Three supply and data cables (6, 8 and 8 mm) cross the base plate of a feeding station under a heavy slab that floats on rubber. They need a cover so that the slab can never rub or pinch them.

Datum: base plate top is Z 0, cable centreline is Y 0, and X 0 is the face of the rubber seal where the cables leave a wall.
- At X 511 the cables come out of glands at Y −23, 0 and 23, Z 12. They close up to 11 mm pitch towards the wall.
- The slab's underside is at Z 30. From X 40 to 486 it also has ballast hanging down to Z 10, starting 43 mm either side of the centreline.
- The slab moves a few millimetres in all directions.

Dry indoor place, never seen. The cover must come off for a cable change. We need 200 a year.

The cover must span the cables where they are widest, at the glands: 23 + 4 = 27 mm from the centre. A hat section 62 mm wide and 19 mm high inside takes that.

Outside it is 66 mm wide and 21 mm high. That leaves 10 mm to the ballast on each side and 9 mm to the slab above. The length of 508 mm nearly fills the 511 mm between seal and glands, so little cable lies bare.

It is 2 mm galvanised sheet, laser cut and bent four times. The zinc is protection enough in a dry, hidden place, so it gets no coat.

The feet are 15 mm wide and reach 5 mm under the ballast, where the flat sheet still leaves 8 mm. Screw heads would take more of that, so the four M4 holes sit near the ends, 20 and 10 mm in, beyond the ballast. The slab itself still lies over them, and its ballast leaves the cover only 8 mm to rise, so for a cable change the slab must be lifted off first.

The part in CadQuery (millimetres):

```python
"""Cable duct. X 0 is its end at the seal, 1 mm clear of the seal's face; Y and Z count from the brief's datum."""

import cadquery as cq


def both(size):
    return (-size, size)


def grid(across, along):
    return [(a, b) for a in across for b in along]


CLEARANCE = {3: 3.4, 4: 4.5, 5: 5.5, 6: 6.6, 8: 9}
SHEET = 2  # panels; the inside radius of a bend is one thickness
DUCT_L = 508
DUCT = (66, 21, 15)
DUCT_SCREWS = grid((20, DUCT_L - 10), both(42))

width, height, foot = DUCT
inner, outer = SHEET, 2 * SHEET
duct = (
    cq.Workplane("YZ")
    .moveTo(0, height)
    .hLineTo(width / 2 - outer)
    .tangentArcPoint((outer, -outer))
    .vLineTo(SHEET + inner)
    .tangentArcPoint((inner, -inner))
    .hLineTo(width / 2 + foot)
    .vLineTo(0)
    .hLineTo(width / 2 - SHEET + outer)
    .tangentArcPoint((-outer, outer))
    .vLineTo(height - SHEET - inner)
    .tangentArcPoint((-inner, inner))
    .hLineTo(0)
    .close()
    .extrude(DUCT_L)
    .mirror("XZ", union=True)
)
duct = (
    duct.copyWorkplane(cq.Workplane("XY", origin=(0, 0, SHEET)))
    .pushPoints(DUCT_SCREWS)
    .hole(CLEARANCE[4], SHEET)
)

result = duct
```
